Two ears carry a slide-rack hanger, resting in notches in the bath's end walls or on two hooks.

- Datum: bath centre, at the height of the notch's bottom.
- Hanger leg: outer face 54.05 mm from centre, 16 mm wide from 53 to 29 mm below datum and wider above.
- Bath end wall: 63.9 to 65.9 mm from centre. The notch is 8.8 mm wide at the bottom, 14 mm at the rim, 4 mm deep.
- Hook: a level seat from 71.5 to 80.5 mm. It moves in sideways 6 mm below the ear, then rises.
- It must centre the hanger lengthwise as it sinks, and stay on the hook.
- Load: a caught rack stalls the lift at 40 N, normally 20 N an ear. With 40 N on one ear it may bend, but the rack must not fall.
- Wetted by water, ethanol and xylene.
- Quantity: 1200 a year.

The ear is a strip of 1.5 mm stainless 316, which withstands the reagents and welds to the hanger's leg. Laser cutting and three bends give its form.

A 12 mm foot lies flat on the leg, where the leg is wide enough for a weld on both sides. From there the strip splays outward at 20° from upright, and a hanger set down off centre slides along it.

The level part runs out to 83 mm, over both bath wall and hook. Beyond it the tip turns down at 45°. The hanger can shift only about 2 mm before a tip meets its hook's edge.

A width of 8 mm leaves 0.4 mm a side at the notch's bottom. At 20 N the foot's bend sees 20 x 21.2 / 3 mm³ = 141 MPa, below yield. At 40 N it is 283 MPa: the ear bends for good, but the hook stays under it.

CAD program (CadQuery, mm):

```python
"""Ear. x runs from the bath's centre; z = 0 is the hanger's underside, 75 mm below the datum."""

from math import radians, sqrt, tan
import cadquery as cq

T = 1.5
FLOOR = 54
BATH_H = 82
SEAT_DEEP = 4
SLOTS = 30
SLOT_PITCH = 3.4
TOOTH = 1.3
RACK_WALL = 2
RACK_L = SLOTS * SLOT_PITCH - TOOTH + 2 * RACK_WALL
EAR_W, EAR_ROOT, EAR_REACH, HANGER_Z = 8, 63.3, 83, FLOOR + 3
LEG_X = RACK_L / 2 + 0.2 + T
LIP = 6.3 / sqrt(2)  # the tips of ears and hooks lead each other in
EAR_Z = FLOOR + BATH_H - SEAT_DEEP

root, high = LEG_X + T, EAR_Z - HANGER_Z
knee = high - (EAR_ROOT - root) / tan(radians(20))

# The sheet bends by 20, 70 and 45 degrees.
inner = [(root, knee), (EAR_ROOT, high), (EAR_REACH, high)]
outer = [
    (root - T, knee + T * tan(radians(10))),
    (EAR_ROOT - T * tan(radians(35)), high + T),
    (EAR_REACH + T * tan(radians(22.5)), high + T),
]
tip = (EAR_REACH + LIP, high - LIP)
outer_tip = (tip[0] + T / sqrt(2), tip[1] + T / sqrt(2))

result = (
    cq.Workplane("XZ")
    .polyline([(root, knee - 12), *inner, tip, outer_tip, *outer[::-1], (root - T, knee - 12)])
    .close()
    .extrude(EAR_W / 2, both=True)
)

for corners, radius in ((inner, T), (outer, 2 * T)):
    for x, z in corners:
        result = result.edges(cq.selectors.NearestToPointSelector((x, 0, z))).fillet(radius)
```
